Needed 100,000 times a year, this shaft carries the feed roller of a filament extruder between two ball bearings of 5 mm bore and 2.5 mm width, whose inner rings are 5.9 mm outside. Measured forward from the motor's face, the bearings start at 2.2 and 19.05 mm, a gear's hub fills 4.7 to 9.1 mm and the roller 9.1 to 16.8 mm, both with 5.01 mm bores; the housings leave room from 2.2 to 21.7 mm. It passes up to 0.53 N m from gear to roller, in both directions, while a second roller presses on the first with about 60 N, and nothing may shift along it.

Everything is located from one shoulder. It is 5.9 mm in diameter, the same as the inner rings, so it can't rub on the bearing's outer parts. It fills the space from 16.8 to 19.05 mm: the roller seats against its back and the front bearing against its front. Gear and rear bearing follow the roller from behind and shut the stack.

The seat is 5.032 mm, which gives both bores 0.006 to 0.022 mm of interference, depending on where they and the seat fall in their tolerances, and saves keys or flats. The journals are 5.005 mm, so the roller and the gear slip over the rear one and tighten only on the seat. That step is just over 0.01 mm a side and has no chamfer, so they must be started square; the two ends have 0.2 mm chamfers.

Torsion is only 16 x 530 / (π x 5³) = about 22 MPa, so plain C45 steel will do. It is turned in one holding and then ground on journals and seat, which keeps them in line.

The part in FreeCAD (millimetres):

```python
"""Drive shaft."""

import FreeCAD as App
import Part
from FreeCAD import Vector

LEAD_IN = 0.2
BAND_W = 2.2
BEARING_BORE = 5
BEARING_W = 2.5
INNER_RING_D = 5.9
FRONT_BEARING_Z = 19.05
BEARING_FIT = 0.005
RACE_D = 5.01
SEAT_D = RACE_D + 0.022  # the roller and the gear have a bore of RACE_D (H6), and are pressed on this seat (h6)
FILAMENT_Z = 15.7
ROLLER_FRONT = FILAMENT_Z + BAND_W / 2
PLATE = 2.2
SHAFT_BACK, JOURNAL_D = PLATE + 0.1, BEARING_BORE + BEARING_FIT
SHAFT_STEPS = [(JOURNAL_D, PLATE + BEARING_W), (SEAT_D, ROLLER_FRONT), (INNER_RING_D, FRONT_BEARING_Z), (JOURNAL_D, FRONT_BEARING_Z + BEARING_W - 0.1)]

steps = []
start = SHAFT_BACK
for diameter, end in SHAFT_STEPS:
    steps.append(Part.makeCylinder(diameter / 2, end - start, Vector(0, 0, start)))
    start = end
shaft = steps[0].multiFuse(steps[1:]).removeSplitter()

end_edges = [e for e in shaft.Edges if min(abs(e.CenterOfMass.z - z) for z in (SHAFT_BACK, end)) < 1e-4]
result = shaft.makeChamfer(LEAD_IN, end_edges)
Part.show(result)
```
